This is the last gear in the wheel and side brush drives of a cleaning robot. It must stay fixed on a knurled 6 mm stainless shaft and never slip.

Take the motor's mounting face as height zero. The knurl runs from 2.2 to 7.8. The driving pinion is PA6, module 0.8, 12 teeth, shift +0.3, at 20.8 mm centres, with teeth from 2.5 to 8. The wheel moulded on that pinion starts at 8.0 and reaches to within 4.8 mm of your shaft's axis, so it passes over your gear. Below, in the wheel drives, a ball bearing ends at 2.0. Its inner ring is 8.2 mm across, and nothing that turns may rub on the ring outside it.

The wheel drives set the load: 0.7 N m at peak, 0.25 N m in steady running at 80 rpm. The case is greased and closed. We need 900,000 a year.

The pinion is nylon, so the gear is acetal, injection moulded. The centres and the pinion's +0.3 shift suit 40 teeth with −0.3.

The teeth are 5 mm wide, from 2.5 to 7.5, and pass 0.5 mm under the wheel above. At peak they carry 0.7 / 0.016 = 44 N. The −0.3 shift leaves each tooth 1.4 mm thick at its root, for which the form factor is about 0.25. That gives 44 / (5 × 0.8 × 0.25) = 44 MPa, about two thirds of what acetal bears before it yields. Sharp corners at the roots would raise the stress further and start cracks, so each has a radius of 0.2 mm, the most that fits below the pinion's tips.

The bore is 5.94 mm, a press fit over the knurl. Spread over the 5.6 mm length, 0.7 N m makes 233 N / 106 mm² = 2.2 MPa of shear. That counts only if the knurl bites deep enough. Ridges just 6.0 mm across would sink in by 0.03 mm: 31 of them, 0.6 mm apart, would press on 31 × 0.03 × 5.6 = 5.2 mm² with 45 MPa, and the gear could slip. So the shaft's designer is asked for a straight knurl of 0.6 mm pitch, rolled up to 6.3 mm across. It must be no longer than the hub, because the bearing beside it is bored for 6 mm. It bites 0.18 mm deep and presses on 31 mm² with 7.5 MPa. The gear's bore is moulded plain, and the knurl forms its own grooves as it is pressed in.

Recesses 1.3 mm deep on both faces leave a 2.4 mm web and a rim of about 2.5 mm under the teeth. Even walls shrink evenly and keep the gear round. The hub's ends are 8.2 mm across, so below they can touch only the bearing's inner ring, and above they stay clear of the overlapping wheel.

CAD program (build123d, mm):

```python
"""Output gear."""

import math
from build123d import *

SIDES = (1, -1)  # left, right
DRAFT = 0.6


def polar(r, angle, x=0, y=0):
    return x + r * math.cos(math.radians(angle)), y + r * math.sin(math.radians(angle))


OUTPUT_GEAR = (0.8, 40, -0.3)
BACKLASH = 0.1
ROOT_R = 0.2  # in the corners between the teeth, against cracks
LOW_TEETH = (2.5, 7.5)
SHAFT_D = 6
KNURL = (2.2, 7.8)


def circle(x, y, d):
    return Pos(x, y) * Face(Wire.make_circle(d / 2))


def ring(d, bore, x=0, y=0):
    return circle(x, y, d) - circle(x, y, bore)


def teeth(module, count, shift):
    """An involute spur gear of 20 degrees, with a tooth on +x."""
    alpha, pitch = math.radians(20), module * count / 2
    base, root, tip = pitch * math.cos(alpha), pitch - module * (1.25 - shift), pitch + module * (1 + shift)
    involute = lambda a: math.tan(a) - a
    middle = (module * (math.pi / 2 + 2 * shift * math.tan(alpha)) - BACKLASH / 2) / (2 * pitch) + involute(alpha)
    half = lambda r: math.degrees(middle - involute(math.acos(min(base / r, 1))))
    start, edges = max(base, root), []
    flank = (start, start + 0.4 * (tip - start), tip)
    for k in range(count):
        at = 360 * k / count
        edges += [Edge.make_three_point_arc(*[polar(r, at + s * half(r)) for r in flank]) for s in SIDES]
        edges.append(Edge.make_line(polar(tip, at - half(tip)), polar(tip, at + half(tip))))
        edges.append(Edge.make_line(polar(root, at + half(root)), polar(root, at + 360 / count - half(root))))
        if start > root:
            edges += [Edge.make_line(polar(root, at + s * half(root)), polar(start, at + s * half(root))) for s in SIDES]
    face = Face(Wire(edges))
    return face.fillet_2d(ROOT_R, [v for v in face.vertices() if math.hypot(v.X, v.Y) < root + 0.01])


def prisms(sketch, z0, z1, draft=DRAFT, on=Plane.XY):
    """Sketches extruded from z0 to z1, narrowing on the way; up to 3 high they take no draft."""
    solids = []
    for face in [f for s in (sketch if isinstance(sketch, list) else [sketch]) for f in s.faces()]:
        solid = Solid.extrude(Pos(0, 0, z0) * face, (0, 0, z1 - z0))
        if draft and abs(z1 - z0) > 3.01:
            walls = [f for f in solid.faces() if abs(f.normal_at().Z) < 0.5]
            solid = solid.draft(walls, Plane((0, 0, z0), z_dir=(0, 0, z1 - z0)), draft)
        solids.append(on.location * solid)
    return solids


def pad(*sizes, **words):
    add(prisms(*sizes, **words))


def pocket(*sizes, **words):
    add(prisms(*sizes, **words), mode=Mode.SUBTRACT)


def bosses(points, d, *sizes, **words):
    pad([circle(*p, d) for p in points], *sizes, **words)


def holes(points, d, z0, z1, draft=0, **words):
    pocket([circle(*p, d) for p in points], z0, z1, draft, **words)


with BuildPart() as gear:
    pad(teeth(*OUTPUT_GEAR), *LOW_TEETH, 0)
    pocket(ring(24.6, 11), LOW_TEETH[1], LOW_TEETH[1] - 1.3)
    pocket(ring(24.6, 11), LOW_TEETH[0], LOW_TEETH[0] + 1.3)
    bosses([(0, 0)], 8.2, *KNURL, 0)
    holes([(0, 0)], SHAFT_D - 0.06, *KNURL)  # the shaft's knurl, 6.3 across, forms its own grooves in this

result = gear.part
```
